A press's drive motor stands on a steel shelf above a bearing housing, and raising the shelf tightens the belts. This part holds the shelf at the right height along one side of the housing's pad. Measured from the pad's end and its side edge, two M20 bolts stand 30 and 150 mm from the end and 28 mm in from the side, and an M16 jack screw stands at 295 and 28 mm. The bolts stay in place, slack, while the part goes in from the side; they are then tightened to about 160 kN each. The gap is nominally 9.5 mm and varies a little from press to press. It sits indoors in oil mist, and we need 80 a year.

The bolts can't come out, so the part needs two slots that open towards the middle of the pad. They are 22 mm wide for M20, and their closed ends leave 17 mm of metal at the outer edge. It slides in from outside until the slots meet the bolts.

It is 270 mm long, which stops it 17 mm short of the jack screw, and 80 mm wide. That leaves about 18,900 mm² of contact, so two bolts at 160 kN press on it with 17 MPa on average, and mild steel is plenty. Plate of 9.53 mm would fill the nominal gap, but it would be too thin for every press that measures more, by the whole difference, and tightening the bolts would pull the shelf down and slacken the belts. So the part is cut from 12.7 mm plate, which leaves about 3.2 mm to mill off at the nominal gap. Both faces are plain, so it is easily milled to each press's measured gap before it goes in; the program draws it as cut, at the full 12.7 mm. The outline is laser cut, which needs no tooling for 80 a year, and zinc plating keeps rust off the edges and any face that isn't milled.

The part in build123d (millimetres):

```python
"""Motor shim. The pad's end is at x = 130 and its side edge at y = 0; the slots open toward -y, the middle of the pad."""

import math
from build123d import *

PLATE_13 = 12.7
HOUSING_U = 130
HOUSING_PAD_Y = 200
SHIM = PLATE_13  # as cut; each is milled to its press's measured gap, nominally 9.5
SHELF_BOLT_U = (-20, 100)
SHELF_BOLT_Y = 172
SHIM_U = -140
SHIM_W = 80
METRIC = {4: (0.7, 4.5, 7, 3, 7, 2.8, 3.2), 5: (0.8, 5.5, 8.5, 4, 8, 3.5, 4.7), 6: (1, 6.6, 10, 5, 10, 4, 5.2), 8: (1.25, 9, 13, 6, 13, 5.3, 6.8),
          10: (1.5, 11, 16, 8, 16, 6.4, 8.4), 12: (1.75, 13.5, 18, 10, 18, 7.5, 10.8), 16: (2, 17.5, 24, 14, 24, 10, 14.8),
          20: (2.5, 22, 30, 17, 30, 12.5, 18), 24: (3, 26, 36, 19, 36, 15, 21.5), 30: (3.5, 33, 45, 22, 46, 18.7, 25.6), 48: (5, 52, 72, 36, 75, 30, 38)}
CUT = Mode.SUBTRACT
UP = (0, 0, 1)
RIGHT = (1, 0, 0)
REAR = (0, 1, 0)
SKETCH_PLANES = {"X": (Plane.YZ, RIGHT), "Y": (Plane.XZ, REAR), "Z": (Plane.XY, UP)}


def mid(span):
    return (span[0] + span[1]) / 2


def extent(span):
    return span[1] - span[0]


def outline(corners):
    """A sketch through corners (u, v), or (u, v, radius) where they are rounded."""
    with BuildSketch(mode=Mode.PRIVATE) as sketch:
        with BuildLine():
            Polyline(*[c[:2] for c in corners], close=True)
        make_face()
        for u, v, radius in (c for c in corners if len(c) > 2 and c[2]):
            fillet(sketch.vertices().sort_by_distance((u, v, 0))[0], radius)
    return sketch.sketch


def band(circles):
    """A sketch of arcs and tangents round circles (u, v, radius), given anticlockwise."""
    def rim(circle, angle):
        return circle[0] + circle[2] * math.cos(angle), circle[1] + circle[2] * math.sin(angle)

    pairs = list(zip(circles, circles[1:] + circles[:1]))
    normals = [math.atan2(b[1] - a[1], b[0] - a[0]) - math.acos((a[2] - b[2]) / math.dist(a[:2], b[:2])) for a, b in pairs]
    with BuildSketch(mode=Mode.PRIVATE) as sketch:
        with BuildLine():
            for (a, b), here, onward in zip(pairs, normals, normals[1:] + normals[:1]):
                Line(rim(a, here), rim(b, here))
                ThreePointArc(rim(b, here), rim(b, here + (onward - here) % math.tau / 2), rim(b, onward))
        make_face()
    return sketch.sketch


def prism(axis, section, span, mode=Mode.ADD):
    """Extrudes corners or a sketch over a span of an axis; X takes (y, z), Y (x, z) and Z (x, y)."""
    plane, way = SKETCH_PLANES[axis]
    sketch = outline(section) if isinstance(section, list) else section
    extrude(Pos(Vector(way) * min(span)) * (plane * sketch), amount=abs(extent(span)), dir=way, mode=mode)


def block(x, y, z, mode=Mode.ADD):
    with Locations((mid(x), mid(y), mid(z))):
        Box(abs(extent(x)), abs(extent(y)), abs(extent(z)), mode=mode)


with BuildPart() as shim:
    block((SHIM_U, HOUSING_U), (-SHIM_W, 0), (0, SHIM))
    for u in SHELF_BOLT_U:
        prism("Z", band([(u, y, METRIC[20][1] / 2) for y in (-SHIM_W, SHELF_BOLT_Y - HOUSING_PAD_Y)]), (0, SHIM), CUT)

result = shim.part
```
